Datum: the wheel's back face on its axle line, z forward. This is the flywheel and crank of a small Stirling engine. At 200 rpm it must store at least 1 mJ.

- It turns on two bearings, 8 mm outside and 3 mm wide each, filling z = 0 to 6. In front, the fixed axle's 4.2 mm head reaches z = 7.
- A 1.5 x 8 mm crank pin, grooved over half its length, stands 5 mm off the axle. The rod's eye needs z = 13.6 to 16 free on it, and a soft retainer follows, to z = 17.5.
- A post stands 2.5 mm behind z = 0. A cylinder starts 27 mm below the axle, and its nearest side is at z = 7.3. The lid is 54 mm below the axle.

A finger may push the pin's tip with 20 N. It runs at room temperature. 20,000 a year.

Rim, five curved spokes, hub and crank are one ABS moulding. The wheel is 88 mm across and 3 mm thick, so it clears the lid by 10 mm and the cylinder by 4 mm. Its 5.3 mm rim weighs 4.3 g and stores 1.6 mJ at 200 rpm.

The hub is 7.5 mm long. Its bearing seat is bored to 8.03 mm after moulding, true to the rim, and the outer rings are bonded, because a press fit would relax in ABS. The bore steps down to 6 mm, which locates the rings and clears the axle's head.

An oblong pad, 6 x 3.6 mm, carries the pin forward to z = 13.6. It stands wholly on the hub's flat front, so its root bears 20 x 10.1 / 9.8 = 21 MPa against about 40. The corner at its foot is sharp, though, which needs testing. The pin's grooved half is pressed 4 mm deep into a 1.48 mm hole, where its lips bite. Windows are drafted and their corners rounded.

CAD program (CadQuery, mm):

```python
"""Flywheel. The face toward the post lies on z = 0, and the crank on +y."""

from math import cos, radians, sin, tan
import cadquery as cq

DRAFT = 0.6  # degrees, on the deep moulded walls
SLOPE = tan(radians(DRAFT))
ROOT_R = 0.8
BREAK = 0.2
POST_Y = -24
POST_D = 12.4  # at its top; it widens downward by the draft
SOCKET_L = 1.5  # a counterbore, which carries the spacer and gives it a flat seat
PIN_D = 1.5
WHEEL_D, WHEEL_T = 88, 3
RIM_W, HUB_D = 5.3, 22
SPOKES, SPOKE_ANGLE = 5, 72  # the first spoke's place in the wheel
HOLLOW_R = 29  # a spoke's hollow edge, an arc through the wheel's centre
BACK_R, BACK_OFFSET, BACK_LEAD = 31, 26.5, 58  # its round back: radius, and its centre's distance and angle
CORNER_RS = (2, 6, 2.5, 3)  # a window's tip, shoulder and two hub corners
BOSS_D, HUB_L = 14, 7.5
HUB_HOLE = 6  # clears the axle's head and the inner rings
CRANK_R = 5  # half the stroke
PAD_W, PAD_D = 6, 3.6  # the crank pin's oblong pad
PIN_HOLE, PIN_DEPTH = PIN_D - 0.02, 4  # the crank pin is pressed in to the hole's floor
BEARING_D = 8
BEARING_W = 3
BEARINGS = 2
SEAT_D = BEARING_D + 0.03  # bored; the outer rings are bonded, as a press fit would relax in warm ABS
SPACER_L = 4.5
WIRE_D = 0.5  # spring-temper stainless wire; both eyes get a trace of PTFE grease
COILS, COIL_PITCH = 3, 0.55  # the eyes are close wound, to hold the rod square
EYE_PLAY = 0.15  # each side of an eye
EYE_ROOM = COILS * COIL_PITCH + WIRE_D + 2 * EYE_PLAY  # between the pad and the soft retainer
SEAT_L = BEARINGS * BEARING_W
SPACER_Y = POST_Y + POST_D / 2 - SOCKET_L
WHEEL_Y = SPACER_Y + SPACER_L
PAD_Y = -EYE_ROOM / 2
PAD_L = PAD_Y - WHEEL_Y - HUB_L


def drafted(top_d, height):
    """A round that widens downward from top_d by the draft, standing on z = 0."""
    return cq.Workplane(obj=cq.Solid.makeCone(top_d / 2 + height * SLOPE, top_d / 2, height))


def polar(radius, angle):
    return radius * cos(radians(angle)), radius * sin(radians(angle))


def spoke_window():
    window = (
        cq.Sketch()
        .circle(WHEEL_D / 2 - RIM_W)
        .circle(HUB_D / 2, mode="s")
        .push([polar(HOLLOW_R, -SPOKE_ANGLE)])
        .circle(HOLLOW_R, mode="i")
        .reset()
        .push([polar(BACK_OFFSET, -SPOKE_ANGLE - BACK_LEAD)])
        .circle(BACK_R, mode="s")
        .reset()
        .clean()
    )
    corners = sorted((v.toTuple() for v in window.vertices().vals()), key=lambda p: p[1])
    for corner, radius in zip(corners, CORNER_RS):
        window.reset().vertices(cq.NearestToPointSelector(corner)).fillet(radius)
    return window.reset()


bored = True

window = cq.Workplane("XY").placeSketch(spoke_window()).extrude(WHEEL_T, taper=-DRAFT)
wheel = drafted(WHEEL_D - 2 * WHEEL_T * SLOPE, WHEEL_T)
for i in range(SPOKES):
    wheel = wheel.cut(window.rotate((0, 0, 0), (0, 0, 1), i * 360 / SPOKES))

root = BOSS_D / 2 + ROOT_R
wheel = (
    wheel.union(drafted(BOSS_D, HUB_L))
    .edges(
        cq.selectors.BoxSelector(
            (-root, -root, WHEEL_T - 0.1), (root, root, WHEEL_T + 0.1), boundingbox=True
        )
    )
    .fillet(ROOT_R)
)

pad = (
    cq.Workplane("XY", origin=(0, CRANK_R, HUB_L))
    .slot2D(PAD_W, PAD_D)
    .extrude(PAD_L, taper=DRAFT)
)
wheel = (
    wheel.union(pad)
    .copyWorkplane(cq.Workplane("XY", origin=(0, CRANK_R, HUB_L + PAD_L)))
    .hole(PIN_HOLE, PIN_DEPTH)
    .cut(drafted(HUB_HOLE, HUB_L))
)
if bored:
    wheel = (
        wheel.cut(cq.Workplane("XY").circle(SEAT_D / 2).extrude(SEAT_L))
        .edges(
            cq.selectors.BoxSelector(
                (-SEAT_D, -SEAT_D, -0.1), (SEAT_D, SEAT_D, 0.1), boundingbox=True
            )
        )
        .chamfer(BREAK)
    )

result = wheel
```
